Behind the paint seal of a spray needle, a spring of 7.8 mm outside and 5.6 mm inside diameter keeps the packing pressed with 41 N, and this piece holds its rear end. Taking the step at the bottom of a 12 mm bore as zero, an M10 × 1 hole runs 9 mm forward in the acetal head, and the spring must end 8 mm forward. A 5 mm plastic needle rod slides through the middle by 3 mm. The piston's stem fills the 12 mm bore and comes to 4 mm behind the step. The piece is fitted and removed from the rear with the needle out. Paint may reach it if the seal leaks, and the gun needs two: 500 a year.

The step in the bore gives a firm stop, so the gland is a headed screw: its position, not the fitter's hand, sets the spring's length and force. The head is 11.6 mm across and 3 mm thick, which leaves 1 mm to the piston's stem.

I turn it from acetal. The load is small: the spring's end covers about 23 mm² of the front face, where 41 N makes about 2 MPa. Acetal also does no harm to the plastic rod if they touch.

The M10 × 1 thread ends in a flat front face, 8 mm ahead of the step and 8.8 mm across, wide enough for the 7.8 mm spring. The 5.3 mm bore clears the rod by 0.15 mm a side, since guiding it is not this piece's task. A slot 1.5 mm wide and deep crosses the head for a screwdriver.

CAD program (CadQuery, mm):

```python
"""Gland. The step in the bore, on which its head rests, is at z = -56; +Z points forward, to the spring."""

import cadquery as cq

SLOT_W, SLOT_DEPTH = 1.5, 1.5
ROD_D = 5
GLAND_AT = -48
GLAND_SEAT = -56
STEM_D = 12
gland_thread_start = GLAND_SEAT + 1.5
gland_outside = [(STEM_D - 1.2, GLAND_SEAT - 3), (STEM_D - 0.4, GLAND_SEAT - 2.6), (STEM_D - 0.4, GLAND_SEAT), (10, GLAND_SEAT), (10, GLAND_AT - 0.6), (8.8, GLAND_AT)]
gland_groove_root = 8.6


def half_section(outside):
    """Half a turned section from (diameter, z) corners with rising z."""
    corners = [(0, outside[0][1]), *[(d / 2, z) for d, z in outside], (0, outside[-1][1])]
    return cq.Workplane("XZ").polyline(corners).close()


gland = half_section(gland_outside).revolve(360, (0, 0), (0, 1))

groove = (
    cq.Workplane("XY", origin=(0, 0, GLAND_SEAT))
    .circle((gland_groove_root + 8) / 2)
    .circle(gland_groove_root / 2)
    .extrude(gland_thread_start - GLAND_SEAT)
)

bore = (
    cq.Workplane("XY", origin=(0, 0, GLAND_AT))
    .circle((ROD_D + 0.3) / 2)
    .extrude(GLAND_SEAT - 4 - GLAND_AT)
)

driver_slot = cq.Workplane("XY", origin=(0, 0, gland_outside[0][1])).box(30, SLOT_W, 2 * SLOT_DEPTH)

result = gland.cut(groove).cut(bore).cut(driver_slot)
```
